Design the ear side of a headphone earpiece. It holds the diaphragm down, lets the sound out and rests on the bare ear.

Datum is the rim of the earpiece's body. The rim is flat from 39 to 42.2 mm in diameter, and a male M44 × 1 thread runs 6.6 mm down from it, followed by a relief. At 8.1 mm below the rim a 45 mm shoulder begins. The diaphragm, 42 mm across and 0.15 mm thick, lies loose on the rim; you must centre it, clamp its edge evenly and leave its middle free to move.

The earpiece tilts inside a ring of 48 mm bore and 4.3 mm width, centred 15.5 mm below the rim. Your part should meet the ring at about 15 degrees and stop the tilt.

It is pressed on the ear with up to 4.7 N, and sees 7.2 N when the set is pulled open. It must wipe clean. 40,000 a year.

Skin, sweat and a steady clamping load point to phenolic, compression-moulded with its holes in place and buffed. The face is 55 mm across, dished by 1 mm and rounded by 2 mm at the edge.

Thread and diaphragm seat are cut in one chucking, so the seat is square to the thread and clamps evenly. The seat presses from 39 mm outward. Inside it a chamber 0.6 mm deep leaves the disc free, under a face 2.25 mm thick at the middle. Seven 2 mm holes, one central and six on a 17 mm circle, open it to the ear.

A 1.5 mm relief ends the thread before the seat. A lead-in at the mouth guides the diaphragm, and the thread's crests centre it.

The skirt stops 1 mm short of the shoulder, so the cap bottoms on the diaphragm and nowhere else. At 48.4 mm across, its end just overlaps the ring and stops the tilt.

The part in CadQuery (millimetres):

```python
"""Cap. Z = 0 is the middle of the ring, 15.5 below the rim; Z points toward the ear."""

import math

import cadquery as cq

CAP_D, CAP_FACE, CAP_DISH, CAP_EDGE_R = 55, 19.5, 1, 2
FLANGE_EDGE, FLANGE_BACK = 16.3, 13.5
SKIRT_D, SKIRT_END = 48.4, 8.4
SOUND_D, SOUND_CIRCLE = 2, 17
DRAFT = 1.5
RIM = 15.5
BORE_D = 39
THREAD_D = 44
RELIEF_W = 1.5
CAP_RELIEF_D = 44.4
LEAD_IN = 0.3  # in the cap's mouth; it and the thread's crests centre the diaphragm on the rim
DIAPHRAGM_T = 0.15
CHAMBER = 0.6
SEAT = RIM + DIAPHRAGM_T
CAP_RELIEF = SEAT - RELIEF_W

skirt_root = SKIRT_D / 2 + (FLANGE_BACK - SKIRT_END) * math.tan(math.radians(DRAFT))
dish_r = ((CAP_D / 2) ** 2 + CAP_DISH**2) / (2 * CAP_DISH)
dish_mid = (CAP_D / 4, CAP_FACE - CAP_DISH + dish_r - math.sqrt(dish_r**2 - (CAP_D / 4) ** 2))

cap = (
    cq.Workplane("XZ")
    .moveTo(0, CAP_FACE - CAP_DISH)
    .threePointArc(dish_mid, (CAP_D / 2, CAP_FACE))
    .lineTo(CAP_D / 2, FLANGE_EDGE)
    .lineTo(skirt_root, FLANGE_BACK)
    .lineTo(SKIRT_D / 2, SKIRT_END)
    .lineTo(THREAD_D / 2 + LEAD_IN, SKIRT_END)
    .lineTo(THREAD_D / 2, SKIRT_END + LEAD_IN)
    .lineTo(THREAD_D / 2, CAP_RELIEF)
    .lineTo(CAP_RELIEF_D / 2, CAP_RELIEF)
    .lineTo(CAP_RELIEF_D / 2, SEAT)
    .lineTo(BORE_D / 2, SEAT)
    .lineTo(BORE_D / 2 - CHAMBER, SEAT + CHAMBER)
    .lineTo(0, SEAT + CHAMBER)
    .close()
    .revolve(360, (0, 0), (0, 1))
)

# the flange's two edges and the skirt's root
cap = (
    cap.edges("%CIRCLE")
    .filter(lambda e: SKIRT_D / 2 + 0.1 < e.radius() < CAP_D)
    .fillet(CAP_EDGE_R)
)
# the skirt's end
cap = cap.faces("<Z").edges(cq.selectors.RadiusNthSelector(-1)).fillet(0.6)

cap = (
    cap.copyWorkplane(cq.Workplane("XY", origin=(0, 0, CAP_FACE)))
    .pushPoints([(0, 0)])
    .hole(SOUND_D)
    .polarArray(SOUND_CIRCLE / 2, 90, 360, 6)
    .hole(SOUND_D)
)

result = cap
```
